This pipe feeds oil to, or collects it from, a bank of 33 cooling panels, and carries half of the bank's filled weight. Datum: the pipe's axis, with z = 0 at the first panel's middle plane.

- Panels stand at z = 0 to 1,280, every 40 mm, all on one side. Their round mouths fit a pipe 88.9 mm outside and are 9 mm deep inside over 73 mm across.
- A flange holds the pipe from z = -110 to -92, in a step whose floor is at z = -100.
- A 5 mm disc, set 5 mm in, closes the far end.
- A fitting with a 17.8 mm spigot enters opposite the panels at z = 1,260.
- Load: 5.35 kN across the pipe at z = 640, towards the panels on a feeding pipe and away from them on a collecting one.
- The openings to the panels must total at least twice the bore's area, and no pocket may hold air or oil.
- 4,000 a year.

The mouths fix the outside at 88.9 mm, so the wall and the steel have to carry the load. The first opening is the weak place. With a 6 mm wall, the section left there has 550,000 mm⁴ and 40.8 mm to its edge: 5,350 × 643.5 × 40.8 / 550,000 = 255 MPa. S235 would yield, so I use S355. A 4 mm wall would see about 375 MPa and fail even then.

The pipe is sawn to 1,405 mm, and a gang of cutters mills the 33 slots. Each is 7 mm wide, leaving 1 mm to the mouth on either side, and 55 mm long in the bore. Together they make 2.7 times the bore's area. They cut right through the wall on the panel side, so the pipe drains or vents through them.

An 18 mm hole takes the spigot. The pipe runs 25 mm past the last panel, which leaves room for the closing disc.

The part in FreeCAD (millimetres):

```python
"""Header. Along z from the first panel; the panels lie toward -x. Each bay between two panels keeps its own faces."""

import FreeCAD as App
import Part
from FreeCAD import Vector

PANELS, PITCH = 33, 40
BANK = (PANELS - 1) * PITCH
PIPE_D = 88.9
PIPE_WALL = 6  # unaided by the panels, it sees 130 MPa at the flange and 255 across the first slot
NECK, TAIL = 110, 25  # flange face to first panel; last panel to the pipe's end
SLOT_W, SLOT_FLOOR = 7, 27  # one slot a panel, 55 long in the bore; its floor from the axis
PIPE_CHAMFER = 0.5
FLANGE_T = 18
SOCKET_DEPTH = 8
PIPE_START, PIPE_END = FLANGE_T - SOCKET_DEPTH - NECK, BANK + TAIL
BOSS_Y = BANK - PITCH / 2
BOSS_HOLE = 18

stations = [PIPE_START, *(i * PITCH for i in range(PANELS)), PIPE_END - PIPE_CHAMFER]
outer, inner = PIPE_D / 2, PIPE_D / 2 - PIPE_WALL
wall = [Vector(outer, 0, z) for z in stations]
wall += [Vector(outer - PIPE_CHAMFER, 0, PIPE_END), Vector(inner + PIPE_CHAMFER, 0, PIPE_END)]
wall += [Vector(inner, 0, z) for z in reversed(stations)]
header = Part.Face(Part.makePolygon(wall + wall[:1])).revolve(Vector(0, 0, 0), Vector(0, 0, 1), 360)

slots = [
    Part.makeBox(outer, PIPE_D, SLOT_W, Vector(-SLOT_FLOOR - outer, -outer, i * PITCH - SLOT_W / 2))
    for i in range(PANELS)
]
boss_hole = Part.makeCylinder(BOSS_HOLE / 2, PIPE_D, Vector(0, 0, BOSS_Y), Vector(1, 0, 0))
header = header.cut(slots + [boss_hole])

result = header
Part.show(result)
```
